Design the catch that holds a small centrifuge's lid shut and lets go under one thumb. Heights are in mm from the bottom of its socket; depths run forward from the socket's centre line.

- Socket in the base: round-ended, 14.6 × 5.6 at its mouth, 9.5 deep, 2° taper; a 2.9 screw comes up through its middle.
- The lid comes down from above. Its front skin lies from 2.05 to 4.1 forward, with a window 5.4 wide between heights 41 and 43.7, and a lower edge at 39.3.
- Above height 30 it stands in a notch 16.4 wide that lets it move back about 2.
- It catches by itself when the lid is pressed shut, and releases at 15 N or less.
- Thousands of openings, wiped with ethanol; 20,000 pieces a year.

A separate spring and pivot can be saved if the catch bends, so the latch is one acetal leaf, moulded flat in its own plane. It is 13.6 wide and thins from 2.8 at the foot to 2 at the thumb ledge, which spreads the bending.

The barb reaches 3.7 forward, about 1.6 into the window. That leaves 0.4 of the 2 mm travel to spare on release. With a mean thickness of 2.4 and 32 mm of free length, the leaf gives 3 × 2800 × 15.7 / 32³ = 4 N/mm, and somewhat more with its thick root. I expect about 10 N at the thumb, to be tested.

A ramp above the barb lets the closing lid bend the leaf; the underside is square, so the lid cannot pull it open. The tapered foot takes the bending moment in its socket, and the screw only keeps it down. Two more cored holes beside the screw's keep the foot's walls thin.

The model, in CadQuery:

```python
"""Latch."""

import cadquery as cq

draft = 1
z_ledge = 62.5
catch_w = 5.4
catch_z = (-0.5, 2.2)
latch_w = 13.6
z_latch_top = 64.8
z_latch = 21
latch_root = 9.5
latch_hole = 8
leaf_t = 2.8
head_t = 2
catch_play = 0.45
latch_foot = (14.6, 5.6)
foot_taper = 2
z_thumb, thumb_t, thumb_reach = 57.8, 1.9, 8.2
ramp_start, barb_reach = 1.4, 3.7  # from the middle of the leaf
pilot = 2.3


def latch_cores():
    """The screw's pilot hole in the latch's foot, and a cored hole on each side of it."""
    return (
        cq.Workplane("XY", origin=(0, 0, latch_hole))
        .pushPoints([(x, 0) for x in (-4, 0, 4)])
        .circle((pilot - 0.15) / 2)
        .extrude(-latch_hole, taper=-draft * 0.6)
    )


def make_latch():
    root, head, neck = leaf_t / 2, head_t / 2, z_thumb - z_latch
    top, barb = z_latch_top - z_latch, z_ledge + catch_z[0] + catch_play - z_latch
    leaf = (
        cq.Workplane("YZ")
        .polyline([(root, latch_root), (head, neck), (head, top), (-head, top), (-head, neck), (-root, latch_root)])
        .close()
        .extrude(latch_w / 2, both=True)
        .faces(">Z")
        .edges("<Y")
        .fillet(0.6)
    )
    # The tapered foot takes the leaf's moment in the base's socket; the screw only keeps it down
    foot = (
        cq.Workplane("XY", origin=(0, 0, latch_root))
        .slot2D(*latch_foot)
        .extrude(-latch_root, taper=foot_taper)
        .cut(latch_cores())
    )
    # Thumb ledge
    left, right = (-latch_w / 2 + 0.15, 2.8 - thumb_reach), (latch_w / 2 - 0.15, 2.8 - thumb_reach)
    thumb = (
        cq.Workplane("XY", origin=(0, 0, neck))
        .moveTo(*left)
        .lineTo(-latch_w / 2, 0)
        .lineTo(latch_w / 2, 0)
        .lineTo(*right)
        .threePointArc((0, -thumb_reach), left)
        .close()
        .extrude(thumb_t)
        .intersect(
            cq.Workplane("XZ", origin=(0, 0, neck + thumb_t / 2))
            .rect(2 * latch_w, thumb_t)
            .extrude(thumb_reach + 1, taper=draft)
        )
    )
    # Barb: a ramp above, a square catch below, and a narrow nose that finds the window
    catch = (
        cq.Workplane("YZ")
        .polyline([(0, barb), (-barb_reach, barb), (-barb_reach, barb + 0.25), (-ramp_start, top), (0, top)])
        .close()
        .extrude(catch_w, both=True)
        .intersect(
            cq.Workplane("XZ", origin=(0, 0, barb))
            .rect(catch_w - 0.6, 10)
            .extrude(barb_reach + 1, taper=15)
        )
    )
    return leaf.union(foot).union(thumb).union(catch)


result = make_latch()
```
